- One of four corner pieces that keep a screw feeder from creeping on its shelf.
- Datum: the inner corner, x = y = 0, on the shelf's face. The feeder's corner stands 0.5 mm inside it in both directions, and is sharp.
- The feeder, about 5 kg, must lift straight out without tools and return to the same place.
- The shelf is 8 mm thick. One M4 screw comes up through it at x = y = 3.5, outside the feeder's corner, and reaches 8 mm above the face.
- Loads: vibration and an occasional knock.
- 2,400 a year, indoors.

An L-shaped block faces the feeder on two sides, so four of them hold it both ways and leave it free to lift. Each leg is 21 mm long outside and 7 mm thick. That thickness puts the M4 thread midway, with 1.5 mm of metal to each outer face and 2.5 mm to the relief hole at the inner corner.

A single screw would let a plain block turn. Here the two legs lie along the feeder's corner and limit the turn.

The height is 16 mm: enough for the blind thread, and tall enough to catch the feeder's side.

A milling cutter can't leave a sharp inner corner. A 6.5 mm relief hole there clears the feeder's edge, so it meets the flat faces. The block is milled from 6061-T6 bar, and the outer corner is rounded by 1 mm.

CAD program (CadQuery, mm):

```python
"""Feeder stop."""

import math
import cadquery as cq

PITCH = {3: 0.5, 4: 0.7, 5: 0.8, 6: 1.0, 8: 1.25, 16: 2.0}
DRILL_POINT = 140
SHELF_T = 8
STOP_L = 21
STOP_WALL = 7
STOP_H = 16


def blind_form(d, engaged):
    """A blind tapped hole: thread, the drilled room under it, and the drill's point."""
    depth = math.ceil(engaged + 1.5 * PITCH[d])
    drilled, core = depth + math.ceil(4 * PITCH[d]) / 2 + 0.5, round(d - PITCH[d], 1) / 2
    point = drilled + core / math.tan(math.radians(DRILL_POINT / 2))
    return (
        cq.Workplane("XZ")
        .polyline([(0, 0), (d / 2, 0), (d / 2, depth), (core, depth), (core, drilled), (0, point)])
        .close()
        .revolve(360, (0, 0, 0), (0, 1, 0))
    )


def make_feeder_stop():
    a, b = STOP_WALL, STOP_WALL - STOP_L
    screw_d, screw_length = 4, 16
    stop = (
        cq.Workplane("XY")
        .polyline([(a, a), (b, a), (b, 0), (0, 0), (0, b), (a, b)])
        .close()
        .extrude(STOP_H)
        .edges("|Z")
        .edges(">(1, 1, 0)")
        .fillet(1)
    )
    # relief for the feeder's corner
    stop = stop.cut(cq.Workplane("XY").center(-2, -2).circle(6.5 / 2).extrude(STOP_H))
    return stop.cut(blind_form(screw_d, screw_length - SHELF_T).translate((STOP_WALL / 2, STOP_WALL / 2, 0)))


result = make_feeder_stop()
```
